- Job: when a prosthetic knee straightens, a narrow nose on the thigh side strikes this part, which must spread the blow over a rubber bumper behind it.
- Datum: knee axis; x forward, z up.
- It slides along x in a pit 40 wide and 22 high with corner radius 4.5, centred at z -25. The pit is open to the front at x 20, where a cover closes it.
- The free bumper's face is at x 2, 33 wide and 18 high. It should be squeezed 0.2 at rest, and 1 with the knee straight. Travel ends on two narrow lands at x -2.
- The nose is 25 wide and swings about the axis at radius 22. Its back is at x 4 with the knee straight, crowned to radius 10 below z -18.
- Load: up to 8 kN at about z -19.
- Greased, indoors. Two a year.

The blow lands on a line 25 mm long, and about 6 mm above the middle of the pit. The first asks for a hard face, the second for a long guide.

The body is 39.8 × 21.8, with 0.2 of play, and 18.2 long. It so fills the pit from cover to bumper and squeezes the bumper by 0.2 at rest. A notch 29 wide lets the nose in. Its floor at z -23 clears the nose's sweep by 1. Behind the notch stands a wall 3 thick, which puts the bumper's squeeze at 1 mm with the knee straight. The notch's face leans back 5 degrees, so it meets the crown and not the nose's tip. Side walls of 5.4 keep the guide at full length.

It is 42CrMo4, milled from bar that is already quenched and tempered, so no hardening distorts the sliding fit. Guide faces and notch are cut in one set-up. It is then tumbled and blackened.

The part in CadQuery (millimetres):

```python
"""Stop plunger. The origin is the middle of the face that presses on the bumper; z points forward (the brief's x) and y up (the brief's z)."""

import math

import cadquery as cq

DRUM_R, NOSE_FACE = 22, 4  # the nose's radius about the knee axis, and the brief's x of its back with the knee straight
FORK_R = 20
FORK_FLOOR = -14
PIT_W = 40
PIT_H = 22
PIT_R = 4.5
PLUNGER_WALL = 3
PLUNGER_PLAY = 0.2
REST_SQUEEZE = 0.2
STRAIGHT_SQUEEZE = 1
NOTCH_W, NOTCH_Z, NOTCH_R, STRIKE_Z, STRIKE_LEAN = 29, -DRUM_R - 1, 3.5, -19, 5  # the notch's face leans back, so that it meets the crown alone
BUMPER_X, BUMPER_Z = NOSE_FACE + STRAIGHT_SQUEEZE - PLUNGER_WALL, FORK_FLOOR - PIT_H / 2
PLUNGER_L = FORK_R - BUMPER_X + REST_SQUEEZE


def strike_face(y):
    """The z of the notch's leaning face at height y."""
    return PLUNGER_WALL - (y - (STRIKE_Z - BUMPER_Z)) * math.tan(math.radians(STRIKE_LEAN))


# It spreads the nose's force over the whole bumper; the walls of its notch keep it square in the pit. Guide and face are greased with PTFE grease
half, floor = NOTCH_W / 2, NOTCH_Z - BUMPER_Z
notch = (
    cq.Workplane("YZ")
    .polyline([(floor, strike_face(floor)), (PIT_H, strike_face(PIT_H)), (PIT_H, PLUNGER_L), (floor, PLUNGER_L)])
    .close()
    .extrude(half, both=True)
    .edges("|Z")
    .edges("<Y")
    .fillet(NOTCH_R)
)
plunger = (
    cq.Workplane("XY")
    .rect(PIT_W - PLUNGER_PLAY, PIT_H - PLUNGER_PLAY)
    .extrude(PLUNGER_L)
    .edges("|Z")
    .fillet(PIT_R)
    .cut(notch)
)

result = plunger
```
